- First reduction wheel in a servo's gear train, driven straight by the motor at a ratio of 6.75.
- Datum: wheel axis, z up from the wheel's underside; mm.
- Motor pinion: 8 teeth, module 0.3, 20°, shift +0.5; 9.4 from the axis, z −0.15 to 1.2.
- It drives a steel pinion on its own axis. That pinion's 11 teeth (module 0.3, shift +0.45) are turned down to 3.5 across for z 0–1, and it comes in from above.
- Room: another wheel turns above z 1.3, the deck lies at z −0.2, and a shaft stands 8.5 from the axis.
- Torque 0.06 N·m at stall; up to 6,000 rpm; greased, in a sealed case.
- 50,000 a year, at low cost.

At 0.06 N·m the teeth carry only about 7 N, some 80 MPa at the foot, so hardened steel would be wasted here. A flat wheel in C260 brass can be blanked from strip and hobbed in stacks, which suits the cost.

It has 54 teeth of module 0.3 and is 16.7 mm across, which leaves 0.15 mm to the passing shaft. The 1 mm thickness leaves 0.3 mm below the wheel above. The motor pinion reaches past both faces, so the whole width works.

The hole is broached with eleven grooves to match the pinion's turned-down teeth. They are gripped on their tips with 0.03 mm of press and drive on their flanks, so the joint needs neither key nor glue. A countersink on the upper side leads the pinion in.

CAD program (CadQuery, mm):

```python
"""First wheel."""

import math
import cadquery as cq

LEAD_IN = 0.3


class Gear:
    def __init__(self, module, teeth, shift, tip, face, angle=20, backlash=0.015):
        self.module = module
        self.teeth = teeth
        self.shift = shift
        self.tip = tip
        self.face = face
        self.angle = angle
        self.backlash = backlash


class Stub:
    def __init__(self, d, pilot, length, press):
        self.d = d
        self.pilot = pilot
        self.length = length
        self.press = press


FIRST_WHEEL = Gear(0.3, 54, -0.16, 16.7, 1, backlash=0.045)
FIRST_PINION = Gear(0.3, 11, 0.45, 4.1, 1.9)
ROOT_ROUND = 0.3  # in modules
FIRST_STUB = Stub(3.5, 3.1, FIRST_WHEEL.face, 0.03)


def polar(radius, angle):
    return radius * math.cos(angle), radius * math.sin(angle)


def root_d(gear):
    return gear.module * (gear.teeth - 2.5 + 2 * gear.shift)


def half_tooth(gear, radius, backlash):
    """Half the angle that an involute tooth covers at a radius."""
    pressure = math.radians(gear.angle)
    pitch_r = gear.module * gear.teeth / 2
    thickness = gear.module * (math.pi / 2 + 2 * gear.shift * math.tan(pressure)) - backlash
    roll = math.acos(min(pitch_r * math.cos(pressure) / radius, 1))
    return thickness / (2 * pitch_r) + math.tan(pressure) - pressure - math.tan(roll) + roll


def teeth(gear, tip, backlash):
    """A gear's outline with round roots and a tooth on +X."""
    tip_r, root_r = tip / 2, root_d(gear) / 2
    foot_r = max(root_r + ROOT_ROUND * gear.module, gear.module * gear.teeth / 2 * math.cos(math.radians(gear.angle)))
    middle_r = (foot_r + tip_r) / 2
    foot, flank, crest = (half_tooth(gear, r, backlash) for r in (foot_r, middle_r, tip_r))
    step = 2 * math.pi / gear.teeth
    outline = cq.Workplane("XY").moveTo(*polar(foot_r, -foot))
    for middle in (k * step for k in range(gear.teeth)):
        outline = (
            outline.threePointArc(polar(middle_r, middle - flank), polar(tip_r, middle - crest))
            .threePointArc(polar(tip_r, middle), polar(tip_r, middle + crest))
            .threePointArc(polar(middle_r, middle + flank), polar(foot_r, middle + foot))
            .threePointArc(polar(root_r, middle + step / 2), polar(foot_r, middle + step - foot))
        )
    return outline.close()


def funnel(mouth, throat, angle=90):
    """A lead-in from z = 0 up."""
    height = (mouth - throat) / 2 / math.tan(math.radians(angle / 2))
    return (
        cq.Workplane("XZ")
        .polyline([(0, 0), (mouth / 2, 0), (throat / 2, height), (0, height)])
        .close()
        .revolve(360, (0, 0), (0, 1))
    )


def stub_mouth(stub):
    return stub.pilot + 2 * LEAD_IN


def toothed_hole(depth, pinion, stub):
    """A drilled hole with broached grooves, which grip the stub's teeth on their tips and drive them on their flanks."""
    grooves = teeth(pinion, stub.d - stub.press, backlash=0).extrude(depth)
    return grooves.union(cq.Workplane("XY").circle(stub.pilot / 2).extrude(depth))


def stub_seat(top, pinion, stub):
    """A wheel's toothed hole, with a lead-in on the side from which the pinion is pressed in."""
    lead_in = funnel(stub_mouth(stub), stub.pilot - LEAD_IN)
    lead_in = lead_in.rotate((0, 0, 0), (1, 0, 0), 180).translate((0, 0, top))
    return toothed_hole(top, pinion, stub).union(lead_in)


wheel = (
    teeth(FIRST_WHEEL, FIRST_WHEEL.tip, FIRST_WHEEL.backlash)
    .extrude(FIRST_WHEEL.face)
    .cut(stub_seat(FIRST_WHEEL.face, FIRST_PINION, FIRST_STUB))
)

result = wheel
```
